An implant gun pushes pellets through this needle into the ear of a beef animal, between skin and cartilage. All positions are in mm from the needle's tail end.

The pellets call for 11 gauge tube, 3.1 outside and 2.4 inside. The tail stands on a flat floor, and the pellets arrive there through a 2.4 hole that may be slightly out of line. A chuck grips the needle: its bore is 3.2, and two sprung jaws, 2.9 across when free, bear between 12 and 14. The jaws should lock it against a 50 N pull, not only rub on it. The user pushes the needle in from the front, tail first, through a 3.6 hole in a cap whose front face is at 14.8.

From there the needle must reach 25 to 35 further. The push rod, 2.2 in diameter, stops at 41.3 and may not project past the point. Each gun ships with one, so 10,000 a year, plus spares.

Hard-drawn 304 tube of the right gauge is a stock item, so the work is cutting, grinding and passivating. At 44 mm long, with the point at 43.9 mm, the needle reaches 29 mm beyond the cap and covers the rod's end by about 2.6 mm.

The point has a primary bevel of 24°, about 7 mm long, and two steeper side grinds that make cutting edges. The rod stops within the open bevel, so it clears the pellets from the closed bore.

For the lock I grind a waist of 2.95 mm from 11.9 to 14.1 mm, just longer than the jaws, with short ramps so that the needle can still be drawn out once the cap is slack. The waist lies wholly inside the cap, so the exposed length keeps its full wall. Its section is 2.3 mm²: 50 / 2.3 = 22 MPa.

At the tail, a small countersink leads the pellets in, and an outside taper opens the jaws.

The model, in CadQuery:

```python
"""Needle. A tube along x with a primary bevel and two lancet grinds; a countersink leads the pellets in, and a chamfer opens the collet."""

import cadquery as cq
from math import cos, radians, sin, tan

BORE_CHAMFER = 0.1
NEEDLE_D, NEEDLE_BORE, NEEDLE_LENGTH, NEEDLE_BEVEL = 3.1, 2.4, 44, 24  # 11 gauge
WAIST_D, WAIST_FROM, WAIST_TO, WAIST_RAMP = 2.95, 11.9, 14.1, 0.3  # the collet's jaws lock into this waist
LANCET_SWEEP, LANCET_ANGLE = 50, 40


def slope(angle):
    return tan(radians(angle))


def polar(length, angle, start=(0, 0)):
    return (start[0] + length * cos(radians(angle)), start[1] + length * sin(radians(angle)))


NEEDLE_LEAD = [(NEEDLE_D / 2 - 0.08, 0), (NEEDLE_D / 2, WAIST_RAMP)]
WAIST = [(NEEDLE_D / 2, WAIST_FROM - WAIST_RAMP), (WAIST_D / 2, WAIST_FROM), (WAIST_D / 2, WAIST_TO), (NEEDLE_D / 2, WAIST_TO + WAIST_RAMP)]
NEEDLE_POINT = NEEDLE_LENGTH - 0.1
BEVELS = [(0, NEEDLE_BEVEL), (90 - LANCET_SWEEP, LANCET_ANGLE), (LANCET_SWEEP - 90, LANCET_ANGLE)]  # heading and slope of each grind

wall = [(NEEDLE_BORE / 2, BORE_CHAMFER), (NEEDLE_BORE / 2 + BORE_CHAMFER, 0), *NEEDLE_LEAD, *WAIST,
        (NEEDLE_D / 2, NEEDLE_LENGTH), (NEEDLE_BORE / 2, NEEDLE_LENGTH)]
part = cq.Workplane("XY").polyline([(x, r) for r, x in wall]).close().revolve(360, (0, 0), (1, 0))

for way, angle in BEVELS:
    grind = cq.Plane(origin=(NEEDLE_POINT, 0, -NEEDLE_D / 2), normal=(*polar(slope(angle), way), 1))
    part = part.cut(cq.Workplane(grind).rect(NEEDLE_LENGTH, NEEDLE_LENGTH).extrude(NEEDLE_LENGTH))

result = part
```
